Eight pipette pistons must move as one, equally far, over 15 mm. At the smallest volume the stroke is only 0.625 mm, so flexing and tilting matter more than strength. Design the bar that carries them.

Datum: the face on which the pistons hang, with y along the row from its middle.

- Pistons 1.01 mm across, 9 mm apart, with heads 2.2 x 0.8 mm. Two leaf clips, 0.3 mm thick, lie on the face and must press the heads down by a 0.25 mm lift of their fingers. Their 1.8 x 6.5 mm tapping screws stand at y ±9 and ±27, 2.6 mm off the row.
- The pushrod, 4.4 mm across, ends 2.4 mm above the face at y 0. A 1.8 mm screw, with a head 3.4 mm across, comes up from below to hold it; its head seats 0.6 mm below the face.
- Two fixed shafts, 2.5 mm across, at y ±18, reach from 26.5 mm below to 13.5 mm above.

Each seal drags with up to 0.7 N. Steam at 121 °C; 5,000 a year.

Stiffness decides here, so I take PPS-GF40, at about 14,000 MPa. A flat bar of 10.2 x 3.5 mm would still bend about 0.026 mm at the outer pistons under 0.7 N each, 4% of the smallest stroke. Two skirts 5 mm deep along its edges bring that to about 0.004 mm.

For tilt, one guide does all the work: 18.5 mm long at y -18, moulded small and then reamed to 2.51 mm, 0.01 mm over the shaft. At y +18 the hole is a slot, 0.6 mm longer along the row, so an error in the shafts' spacing cannot jam the bar.

That guide has to fit closely. With 0.03 mm of play over 18.5 mm the bar would lean by 0.05 mm at the outer pistons, 31.5 mm from the pushrod, and when the seals' drag reverses it could swing to the opposite lean: 0.10 mm, or 16% of the smallest stroke. With 0.01 mm the swing is about 0.034 mm, or 5%. Bought shafts can differ by as much as that play, so they are sorted by measured diameter and each group gets bars reamed to suit: 2.51 mm is for a shaft of 2.50 mm.

The piston heads sit in pockets 0.55 mm deep. They stand 0.25 mm proud and lift the clips' fingers, which takes out lost motion. The shanks hang in 1.2 mm holes.

A 6 mm hub rises 2.4 mm to the pushrod and is cored from below for the screw's head. Bosses under the face give the clip screws depth.

CAD program (FreeCAD, mm):

```python
"""Piston bar."""

import FreeCAD as App
import Part
from FreeCAD import Vector
from math import radians, tan

DRAFT = 0.6
SLOPE = tan(radians(DRAFT))
CHANNELS = 8
PITCH = 9
CHANNEL_Y = [PITCH * (i - (CHANNELS - 1) / 2) for i in range(CHANNELS)]
PILOT = 1.53
SHAFT_D = 2.5
SHAFT_Y = 18
GUIDE_BORE = 2.51  # reamed 0.01 over the shaft's measured diameter, here 2.50
GUIDE_TOP = 10
CARRIER = 72
CARRIER_T = 3.5
SKIRT = 5
HEAD_D = 2.2
HEAD_T = 0.8
CLIP_SET = 0.25
CLIP_Y = 2 * PITCH
CLIP_X = 2.6
CLIP_SCREWS = [(CLIP_X, side * CLIP_Y + k * PITCH) for side in (-1, 1) for k in (-1, 1)]
NECK_FOOT = 75.2
PUSH_FOOT = NECK_FOOT - 0.8


def peg(d, z0, z1):
    """A drafted round, d across at z0 and narrowing toward z1."""
    r0, r1 = d / 2, d / 2 - SLOPE * abs(z1 - z0)
    if z1 < z0:
        z0, z1, r0, r1 = z1, z0, r1, r0
    return Part.makeCone(r0, r1, z1 - z0, Vector(0, 0, z0))


def block(corners, z0, z1):
    """A drafted convex block from counterclockwise (x, y) corners at z0, narrowing toward z1."""
    inset = SLOPE * abs(z1 - z0)
    start = [Vector(x, y, z0) for x, y in corners]
    end = []
    for i, p in enumerate(start):
        u = (p - start[i - 1]).normalize()
        v = (start[(i + 1) % len(start)] - p).normalize()
        end.append(p + (v - u) * (inset / u.cross(v).z) + Vector(0, 0, z1 - z0))
    wires = [Part.makePolygon(points + points[:1]) for points in (start, end)]
    return Part.makeLoft(wires, True, True)


def slot(length, r, y, z):
    """A slot outline along y, length between its centres."""
    y0, y1 = y - length / 2, y + length / 2
    a, b = Vector(r, y0, z), Vector(r, y1, z)
    c, d = Vector(-r, y1, z), Vector(-r, y0, z)
    return Part.Wire([
        Part.makeLine(a, b),
        Part.Arc(b, Vector(0, y1 + r, z), c).toShape(),
        Part.makeLine(c, d),
        Part.Arc(d, Vector(0, y0 - r, z), a).toShape(),
    ])


def hole(r, x, y):
    """A cutter through the whole height of the bar."""
    bottom = -CARRIER_T - SKIRT - 1
    return Part.makeCylinder(r, GUIDE_TOP + 1 - bottom, Vector(x, y, bottom))


def make_piston_bar():
    hub, half = PUSH_FOOT - CARRIER, CHANNEL_Y[-1] + 3
    foot = -CARRIER_T - SKIRT

    bar = block([(-3.6, -half), (3.5, -half), (6.6, 3 - half), (6.6, half - 3), (3.5, half), (-3.6, half)], 0, -CARRIER_T)
    adds = []
    for x in (-2.75, 5.75):
        x0, x1, y1 = x - 0.75, x + 0.75, half - 3.5
        adds.append(block([(x0, -y1), (x1, -y1), (x1, y1), (x0, y1)], -CARRIER_T, foot))
    adds.append(peg(6, 0, hub))
    cuts = [peg(3.8, -CARRIER_T, hub - 3), hole(1, 0, 0)]

    for y in (-SHAFT_Y, SHAFT_Y):
        # the seam is turned into the skirt
        boss = peg(5.4, -CARRIER_T, foot).rotated(Vector(0, 0, 0), Vector(0, 0, 1), 180)
        adds.append(boss.translated(Vector(0, y, 0)))

    # one long reamed guide keeps the bar level
    adds.append(peg(5.4, 0, GUIDE_TOP).translated(Vector(0, -SHAFT_Y, 0)))
    cuts.append(hole(GUIDE_BORE / 2, 0, -SHAFT_Y))

    # the other is slotted, so that the shafts' spacing cannot bind it
    r = (SHAFT_D + 0.08) / 2
    cuts.append(Part.makeLoft([slot(0.6, r, SHAFT_Y, 0), slot(0.6, r - SLOPE * foot, SHAFT_Y, foot)], True, True))

    for y in CHANNEL_Y:
        depth = HEAD_T - CLIP_SET
        cuts.append(hole(0.6, 0, y))
        cuts.append(Part.makeCylinder(HEAD_D / 2 + 0.15, depth + 1, Vector(0, y, -depth)))

    for x, y in CLIP_SCREWS:
        adds.append(peg(5.4, -CARRIER_T, -7).translated(Vector(x, y, 0)))
        cuts.append(hole(PILOT / 2, x, y))

    return bar.fuse(adds).removeSplitter().cut(cuts)


result = make_piston_bar()
Part.show(result)
```
